The left wheel of a robot vacuum hangs on a gear case that swings 23 degrees about its motor's axis. This part closes the case and carries its outer pivot. Millimetres from that axis: x rearward, y up, z outward from the motor's face.
- Case: open at z 20; outline round two circles, radius 14 at x 0 and 20 at x 64.3, less 0.2 of draft at the mouth. Inside, the mouth's radii are 12 and 18. Screw bosses at (14, ±15) and (44, ±17), for 2.2 tapping screws with 4.2 heads.
- Gear pins, 2 thick, at x 14.1, 28.8 and 43.5, end at z 21. Their gears end at z 10, 13.5 and 19.5; the motor's pinion at z 7.
- Wheel bush at x 64.3: 9 outside, z 20 to 23.
- Pivot hole 8.2 in a wall from z 23.5 to 25.5.
- A spring hooks on at (0, 36), z 20, and pulls rearward with 12 N.
- Between case and spring lies the hood's roof, y 20 to 22, with a slot from z 17.5 to 22.5. The slot's rear end is the arm's lower stop: it meets this part at (4, 25.6) when the wheel has dropped.
- A switch needs a contact point at (8, 30), z 20 to 22.
- Hair must stay out. 60,000 a year.

Pins, bush and pivot must keep their distances under load, so one piece holds them all, moulded in nylon with 30 % glass.

A 2 mm plate follows the case. A lip 1.5 mm deep enters it with 0.15 mm of play a side and makes a lapped joint against hair. The lip breaks off for about 9 mm at each screw; there the faces only butt, and the screw holds them shut. Three posts reach down to 0.15 mm above the gears, and blind seats in them hold the pins' ends. The seats are 2.04 mm wide, so it is the pins that centre the lid. A fourth post stops 0.6 mm above the pinion and keeps it on its shaft.

The horn for the spring is 8 x 4 mm, but only 8 x 2 mm where it crosses the case's edge. With 12 N acting about 22 mm above that, it sees 12 x 22/21 = 13 MPa. The horn also stops the arm when the wheel drops, and that blow is harder. The spring, which slackens from 12 to 6 N over 14 mm, alone puts 9 x 14 = 126 N mm into it. Caught within 1 mm, that is 126 N on average, 12 mm above the same section: 126 x 12/21 = 72 MPa, and more at the peak. Whether the horn bears this is open; first mouldings must be drop-tested before the part is released. A small nose on it works the switch, so no separate lever is needed.

The pivot is an 8 mm stub that ends at z 26, just through its wall. The bush's hole is 8.94 mm, a light press. Screw heads sink 0.8 mm into the plate.

The model, in FreeCAD:

```python
"""Gear lid left."""

from math import acos, atan2, cos, hypot, pi, radians, sin, tan
import FreeCAD as App
import Part
from FreeCAD import Vector

WALL = 2
DRAFT = 0.6
SMALL_BOSS = 5
SMALL_CLEAR = 2.5
FINE = 0.6
COARSE = 0.8
PINION = 12
BIG = 35
SMALL = 14
FINAL = 38
LEVEL, LEVEL_STEP, FACE, PIN = 3, 3.5, 3, 2
STATIONS = [FINE * (PINION + BIG) / 2 + k * FINE * (SMALL + BIG) / 2 for k in range(3)]
ARM = STATIONS[2] + COARSE * (SMALL + FINAL) / 2
CASE_DEPTH = 20
CASE_R = (14, 20)
STUB_D = 8
CASE_LUGS = [(x, s * y) for x, y in ((14, 15), (44, 17)) for s in (1, -1)]
BUSH_D = 9
HORN_H = 36
HORN_W = 8
HORN_T = 4
HOOK_HOLE = 2.5
HORN_NOSE, HORN_NOSE_R = (6, 30), 2  # behind and above the pivot


def lean(height, draft=DRAFT):
    return abs(height) * tan(radians(draft))


def disc(d, place, z0, z1, draft=0):
    """A disc from z0 to z1. Its wall leans in toward z1 by the draft, or out if that is negative."""
    base, way, height = Vector(place[0], place[1], z0), Vector(0, 0, z1 - z0), abs(z1 - z0)
    if draft:
        return Part.makeCone(d / 2, d / 2 - lean(height, draft), height, base, way)
    return Part.makeCylinder(d / 2, height, base, way)


def discs(d, places, z0, z1):
    return [disc(d, place, z0, z1) for place in places]


def link(a, b, ra, rb, z0, z1):
    """Two circles and the tangents between them, extruded from z0 up to z1."""
    way, open_by = atan2(b[1] - a[1], b[0] - a[0]), acos((ra - rb) / hypot(b[0] - a[0], b[1] - a[1]))
    on = lambda c, r, t: Vector(c[0] + r * cos(way + t), c[1] + r * sin(way + t), z0)
    wire = Part.Wire([
        Part.Arc(on(a, ra, open_by), on(a, ra, pi), on(a, ra, -open_by)).toShape(),
        Part.LineSegment(on(a, ra, -open_by), on(b, rb, -open_by)).toShape(),
        Part.Arc(on(b, rb, -open_by), on(b, rb, 0), on(b, rb, open_by)).toShape(),
        Part.LineSegment(on(b, rb, open_by), on(a, ra, open_by)).toShape(),
    ])
    return Part.Face(wire).extrude(Vector(0, 0, z1 - z0))


def pilot(place, mouth, bottom, d):
    """Blind pilot hole with a lead-in, going up from its mouth."""
    x, y = place
    lead_in = Part.makeCone(d / 2 + 0.4, d / 2, 0.4, Vector(x, y, mouth))
    return lead_in.fuse(disc(d, place, mouth + 0.4, bottom))


PINION_Z, PINION_W, STEP_W, FINAL_W = LEVEL - 0.2, 4.2, 4, 6
GEAR_Z = [LEVEL + k * LEVEL_STEP for k in range(4)]
GEAR_TOP = [GEAR_Z[0] + FACE + STEP_W, GEAR_Z[1] + FACE + STEP_W, GEAR_Z[3] + FINAL_W]
END_PLAY = 0.15


def case_plan(wall, z0, z1):
    return link((0, 0), (ARM, 0), CASE_R[0] - wall, CASE_R[1] - wall, z0, z1)


LID_SEAT = CASE_DEPTH + 1.2
side = -1

top, tip, nose = CASE_DEPTH + WALL, (0, -side * HORN_H), (HORN_NOSE[0], -side * HORN_NOSE[1])

plate = case_plan(lean(CASE_DEPTH), CASE_DEPTH, top)
pads = discs(SMALL_BOSS, CASE_LUGS, CASE_DEPTH, top)
pads.append(link((0, 0), tip, HORN_W / 2, HORN_W / 2, CASE_DEPTH, top))
pads.append(link((0, nose[1]), nose, HORN_NOSE_R, HORN_NOSE_R, CASE_DEPTH, top))

horn = link((0, 0), tip, HORN_W / 2, HORN_W / 2, top - HORN_T, CASE_DEPTH)
pads.append(horn.cut(case_plan(-0.5, top - HORN_T - 1, CASE_DEPTH + 1)))

lip = case_plan(WALL + 0.15, CASE_DEPTH - 1.5, CASE_DEPTH)
lip = lip.cut(case_plan(WALL + 1.2, CASE_DEPTH - 2.5, CASE_DEPTH + 1))
lip = lip.cut(discs(2 * SMALL_BOSS, CASE_LUGS, CASE_DEPTH - 2.5, CASE_DEPTH + 1))
pads.extend(lip.Solids)

pockets = []
for x, gear_top in zip(STATIONS, GEAR_TOP):
    pads.append(disc(4.8, (x, 0), gear_top + END_PLAY, CASE_DEPTH, -DRAFT))
    pockets.append(pilot((x, 0), gear_top + END_PLAY, top - 0.9, PIN + 0.04))

pads.append(disc(3.6, (0, 0), CASE_DEPTH, PINION_Z + PINION_W + 0.6, DRAFT))  # keeps the pinion on its shaft
pads.append(disc(13, (0, 0), top, top + 1.2, DRAFT))
pads.append(disc(BUSH_D + 4, (ARM, 0), top, top + 1, DRAFT))
pads.append(disc(STUB_D, (0, 0), top + 1.2, top + 4).cut(disc(4, (0, 0), top + 1.2, top + 4)))

pockets += discs(SMALL_BOSS + 0.6, CASE_LUGS, LID_SEAT, top)
pockets.append(disc(BUSH_D - 0.06, (ARM, 0), top - HORN_T, top + 2))
pockets += discs(SMALL_CLEAR, CASE_LUGS, top - HORN_T, top + 2)
pockets.append(disc(HOOK_HOLE, tip, top - HORN_T, top + 2))

result = plate.multiFuse(pads).removeSplitter().cut(pockets).removeSplitter()
Part.show(result)
```
